Air enters a cornet's third valve through a tight elbow in two halves, which meet on the plane of the elbow's centreline; this is the half toward the finger buttons, and 3,000 are needed a year. The elbow starts in a 12.1 mm port, square to the axis of a 20 mm casing with a 17.0 mm running bore, and turns 90° onto a line that is also square to the casing's axis and passes 16.5 mm from it, where it enters a ferrule of 12.03 mm bore whose mouth lies 10 mm from the port's axis. It must hold moist breath at 0.15 bar, and nothing may stand into the running bore.

There is room for a centreline radius of only 10 mm on a 12 mm tube. Bending a tube that tightly would stretch its outer wall by 6/10 = 60% and tend to wrinkle the inner one, so the elbow is pressed as two half shells.

This half is brass C260 sheet, 0.46 mm thick, which leaves a bore of 11.08 mm. Its edge lies flat on the centreline plane: the shell has no undercut in the press, and the whole seam can be reached with a torch.

Beyond the bend, 3 mm of straight enters the ferrule, which holds the two halves together at that end. The other end is coped to the 17 mm running bore, so that the piston passes it.

The elbow begins to turn 6.5 mm from the casing's axis, before it has left the casing's wall. On the inside of the bend it reaches up to 6.35 mm from the port's axis, and a plain round port, with its radius of 6.05 mm, would stop it by 0.3 mm. The casing's designer is therefore asked to have that side of the port milled back, by 0.35 mm at the casing's outside, tapering to almost nothing at the running bore. The elbow then seats, with 0.05 mm left there for the braze. In the port as drawn it does not seat, and until the casing is changed, that side must be filed back by as much before the elbow is brazed in.

The model, in CadQuery:

```python
"""Entry knuckle top half."""

import cadquery as cq

MAIN_TUBE, SHEET = 12, 0.46
LAP = 3
ENTRY_Y = -16.5
CASING_BORE = 17
COPE = 5.5
ELBOW_R = 10

# two pressed halves, too tight for the bender
centre_line = (
    cq.Workplane("XY")
    .moveTo(COPE, 0)
    .lineTo(-ENTRY_Y - ELBOW_R, 0)
    .tangentArcPoint((-ENTRY_Y, ELBOW_R), relative=False)
    .lineTo(-ENTRY_Y, ELBOW_R + LAP)
)

tube = (
    cq.Workplane("YZ", origin=(COPE, 0, 0))
    .circle(MAIN_TUBE / 2)
    .circle(MAIN_TUBE / 2 - SHEET)
    .sweep(centre_line)
)

casing = cq.Workplane("XY").circle(CASING_BORE / 2).extrude(MAIN_TUBE, both=True)
whole = tube.cut(casing)

top = cq.Workplane("XY").box(100, 100, MAIN_TUBE, centered=(True, True, False))

result = whole.intersect(top)
```
